- Sits between the driven side wheel of a toy Ferris wheel and its large gear, and turns with both. It keeps the wheel's spokes away from the motor's shaft.
- Datum: the wheel's axis, and the gear's face toward the spokes.
- Motor shaft: 5.4 mm across, centred 35.25 mm from the axis. Its tip stands 1.2 mm past the gear's face, and may come 0.2 mm further.
- Pinion on that shaft: 18.4 mm across its teeth, with its face level with the gear's. It moves endwise with the shaft.
- The turning wheel can shift 0.4 mm toward the shaft.
- Fixed axle: its corners lie on a 10.5 mm circle.
- Two keys, 6 mm wide and 2.5 mm thick, are centred 13 mm either side of the axis, with their width square to the radius. They pass through all three layers.
- Torque: 0.055 N·m at a stall, through the keys.
- Assembled by hand from a flat-pack wooden kit; 10,000 a year.

Tip, shaft play and wheel float add up to 1.2 + 0.2 + 0.4 = 1.8 mm, so the spacer must be thicker than that. One layer of 2.5 mm plywood leaves 0.7 mm, and the laser cuts it from the kit's sheet.

The diameter can be anything that surrounds the keys and stays inside the pinion, whose teeth reach to 35.25 - 9.2 = 26.1 mm from the axis. A disc that reached them would rub on the pinion's face, as shaft play and wheel float can bring the two 0.6 mm together. At 34 mm across, the disc has 2.4 mm of wood outside the key slots' corners and stops 9 mm short of the pinion.

A stall puts 0.055 / 0.026 = 2.1 N on each key, which is little for plywood. The slots have crush ribs at both ends and hold the keys 0.26 mm tight.

The bore is 11 mm, so the disc shares the bearing on the axle's corners with 0.5 mm of play.

The part in FreeCAD (millimetres):

```python
"""Spacer disc."""

import FreeCAD as App
import Part
from FreeCAD import Vector

SHEET = 2.5  # basswood craft plywood; set to each batch's measured thickness
GRIP = 0.02
SLOT = SHEET - GRIP
RIB_H, RIB_W = 0.12, 0.6
BORE = 11
DISC_D = 34
KEY_W, KEY_R = 6, 13


def mortise(width, thickness=SLOT):
    """Corners of the slot for a tab of that width, along y, with a crush rib at each end."""
    side, end = thickness / 2, (width - GRIP) / 2
    half = [(-side, -end), (-RIB_W / 2, -end), (0, RIB_H - end), (RIB_W / 2, -end), (side, -end)]
    return *half, *[(-x, -y) for x, y in half]


def keyed_bore():
    """The bore and the two key slots of front rim, disc and gear."""
    holes = [Part.makeCylinder(BORE / 2, SHEET)]
    for cx in (KEY_R, -KEY_R):
        points = [Vector(cx + x, y, 0) for x, y in mortise(KEY_W)]
        slot = Part.Face(Part.makePolygon(points + points[:1]))
        holes.append(slot.extrude(Vector(0, 0, SHEET)))
    return holes


disc = Part.makeCylinder(DISC_D / 2, SHEET)
for hole in keyed_bore():
    disc = disc.cut(hole)

result = disc
Part.show(result)
```
